Needed: the rounded cover ahead of a robot's turning column, as the front end of a longer hood.

Distances are ahead of the column's axis; heights are above the floor.
- Rear hood: its section is 336 wide at height 311, with sides leaning in by 6°, top at 462 and top edges rounded to 36. The two must look like one body. A rubber strip of 7 mm, centred 22 behind the axis, parts them.
- Deck: top at 304 up to 55 ahead, then falling on a radius of 420. A 7 mm strip lies under the cover.
- Column: turning parts within a radius of 90, and a collar 204 across with its underside at 465.
- Fixings: an M4 thread on each side, 12 ahead at height 330, in a bracket that leans with the side and whose face is 160 from the middle there; one 2.9 mm tapping screw from the front at height 285, its head seated 256 ahead, into a lug whose face is 252 ahead.
- Painted, used indoors, 10 a year.

The cover curves both ways and needs flat seats for three screws on curved walls. Forming would need a carved tool and bonded bosses. At ten a year I print it in PA12 powder, then fill and paint it; at about 280 mm long, 335 wide and 200 high it still fits a common powder printer.

The wall is 3.5 mm. Each level is a smooth curve that shrinks towards the top. At the back the levels match the rear hood's sides and edges, so the line runs on across the strip.

The foot follows the deck at 7 mm. A hole of 100 mm radius clears the turning parts by 10 mm, and a seat 1 mm deep widens the gap under the collar to 4 mm.

At each side screw a pad of 14 mm thickens the wall behind a flat recess, so the head sits square and slightly sunk. The nose has a smaller pad, but its recess is only about 1.6 mm deep, so a pan head of 2.4 mm stands about 0.8 mm proud there.

The model, in build123d:

```python
"""Front hood. z runs up the column's axis from the floor; x points to the rear, so what lies ahead is negative."""

import functools
from math import asin, atan2, cos, degrees, pi, radians, sin, tan
from build123d import *

WALL = 3
DECK_TOP = 304
DECK_FLAT, DECK_ROLL = (-55, 570), 420  # the deck is flat between these two lines, and curves down at this radius beyond them
DECK_REAR = 690
RIM = [
    (-345, 0, 0, 17, 28, 56, -6, -17, 20),
    (-342, 80, 3, 17, 28, 58, -5, -14, 20),
    (-331, 160, 8, 20, 29, 62, 0, -3, 22),
    (-312, 228, 18, 27, 32, 67, 8, 18, 22),
    (-286, 281, 32, 35, 33, 70, 17, 52, 24),
    (-258, 316, 45, 42, 34, 72, 24, 77, 26),
    (-224, 336, 64, 46, 34, 73, 26, 58, 30),
    (-178, 348, 80, 51, 34, 75, 28, 38, 40),
    (-110, 355, 88, 58, 34, 77, 30, 30, 55),
    (-30, 355, 90, 68, 34, 76, 32, 30, 65),
    (60, 349, 90, 82, 34, 75, 39, 36, 70),
    (160, 339, 90, 98, 34, 75, 50, 46, 70),
    (260, 332, 90, 109, 34, 75, 57, 53, 70),
]
BUMPER_Y = 393
HOOD_TOP = 462
HOOD_HALF = 168
HOOD_SEAM = 22
HOOD_DRAFT = 6
HOOD_HOLE = 100
HOOD_SEAT = 118
HOOD_SEAT_DEPTH = 1
TRIM = 7  # black edge strip under and between the hoods
HOOD_NOSE = [(240, 260, 174), (268, 258, 172), (296, 255, 169), (322, 252, 166.5), (346, 247, 164), (370, 240, 162), (392, 230, 160), (412, 218, 158), (430, 201, 155), (445, 181, 149), (456, 156, 137), (HOOD_TOP, 126, 120)]
CLEAR = {3: 3.4, 4: 4.5, 5: 5.5, 6: 6.6, 8: 9, 10: 11}
PASS = 3.4


def at(x, y, z=0, out=(0, 0, 1)):
    """A place on a face; its z points out of the face."""
    return Plane((x, y, z), z_dir=out).location


def spun(profile):
    """The solid of a profile of (radius, z) about z."""
    with BuildPart() as part:
        with BuildSketch(Plane.XZ):
            Polygon(*profile, align=None)
        revolve(axis=Axis.Z)
    return part.part


def ring(inner, outer, z0, z1):
    return spun([(inner / 2, z0), (outer / 2, z0), (outer / 2, z1), (inner / 2, z1)])


def block(x0, x1, y0, y1, z0, z1):
    return Solid.make_box(x1 - x0, y1 - y0, z1 - z0, Plane((x0, y0, z0)))


def cut(places, tool):
    add([p * tool for p in places], mode=Mode.SUBTRACT)


def drill(places, d, depth, above=0):
    """Plain holes, into the face at each place."""
    cut(places, ring(0, d, -depth, above))


def deck_slope(x):
    """Degrees by which the deck rises toward the rear."""
    return degrees(asin((max(DECK_FLAT[0] - x, 0) + min(DECK_FLAT[1] - x, 0)) / DECK_ROLL))


def deck_z(x):
    return DECK_TOP - DECK_ROLL * (1 - cos(radians(deck_slope(x))))


def smooth(net):
    """The cubic curve that a net of points draws."""
    return Edge.make_bspline(net, [0] * 3 + list(range(len(net) - 2)) + [len(net) - 3] * 3, 3)


def on_deck(x, y, depth=0):
    """A place on the deck, or so far under its top."""
    return Pos(x, y, deck_z(x)) * Rot(0, -deck_slope(x), 0) * Pos(0, 0, -depth)


def deck_sheet(top, bottom):
    """What lies between two heights over the deck's curve."""
    with BuildPart() as part:
        with BuildSketch(Plane.XZ):
            with BuildLine():
                ends = []
                for high in (top, bottom):
                    a, b, c, d = [(p.X, p.Z) for x in (RIM[0][0] - 15, *DECK_FLAT, DECK_REAR + 20) for p in [on_deck(x, 0, -high).position]]
                    RadiusArc(a, b, DECK_ROLL + high)
                    Line(b, c)
                    RadiusArc(c, d, DECK_ROLL + high)
                    ends.append((a, d))
                Line(ends[0][0], ends[1][0])
                Line(ends[0][1], ends[1][1])
            make_face()
        extrude(amount=BUMPER_Y, both=True)
    return part.part


def hood_side(x, side, sunk=0):
    """A place on the hood's sloping side, where a bracket holds it."""
    return at(x, side * (HOOD_HALF - sunk - (HOOD_SCREW - TRIM) * tan(radians(HOOD_DRAFT))), DECK_TOP + HOOD_SCREW, (0, side * cos(radians(HOOD_DRAFT)), sin(radians(HOOD_DRAFT))))


HOOD_SCREW = 26
FRONT_HOOD_SCREWS = [hood_side(-12, side, 3) for side in (-1, 1)]
HOOD_NOSE_SCREW = at(-256, 0, 285, (-1, 0, 0))


def hood_level(z, nose, half):
    back = HOOD_SEAM + 10
    side = [(back, -half, z), (-0.1 * nose, -half, z), (-0.4 * nose, -half, z), (-0.78 * nose, -0.84 * half, z), (-1.015 * nose, -0.34 * half, z)]
    curve = smooth(side + [(x, -y, z) for x, y, z in side[::-1]])
    return Wire([curve, Edge.make_line(curve @ 1, curve @ 0)])


@functools.cache
def front_hood_body(inset):
    rows = [Vector(nose, half, z) for z, nose, half in HOOD_NOSE]
    leans = [atan2(a.X - b.X, b.Z - a.Z) for a, b in zip([rows[0], *rows], [*rows[1:], rows[-1]])]
    return Solid.make_loft([hood_level(r.Z - inset * sin(lean), r.X - inset * cos(lean), r.Y - inset * max(cos(lean), 1 - sin(lean) ** 16)) for r, lean in zip(rows, leans[:-1] + [pi / 2])])


with BuildPart() as hood:
    add(front_hood_body(0))
    add(block(-300, HOOD_SEAM - TRIM / 2, -200, 200, 0, HOOD_TOP + 5), mode=Mode.INTERSECT)
    add(front_hood_body(WALL + 0.5), mode=Mode.SUBTRACT)
    add(deck_sheet(TRIM, -120), mode=Mode.SUBTRACT)
    Cylinder(HOOD_HOLE, 2 * HOOD_TOP + 10, mode=Mode.SUBTRACT)
    drill([at(0, 0, HOOD_TOP)], 2 * HOOD_SEAT, HOOD_SEAT_DEPTH, 1)
    add([p * ring(0, 14, -WALL, 1) for p in FRONT_HOOD_SCREWS])
    drill(FRONT_HOOD_SCREWS, 9, 0, 6)
    drill(FRONT_HOOD_SCREWS, CLEAR[4], 6)
    add(HOOD_NOSE_SCREW * ring(0, 12, -WALL - 1, 0))
    drill([HOOD_NOSE_SCREW], 7, 0, 6)
    drill([HOOD_NOSE_SCREW], PASS, 6)

result = hood.part
```
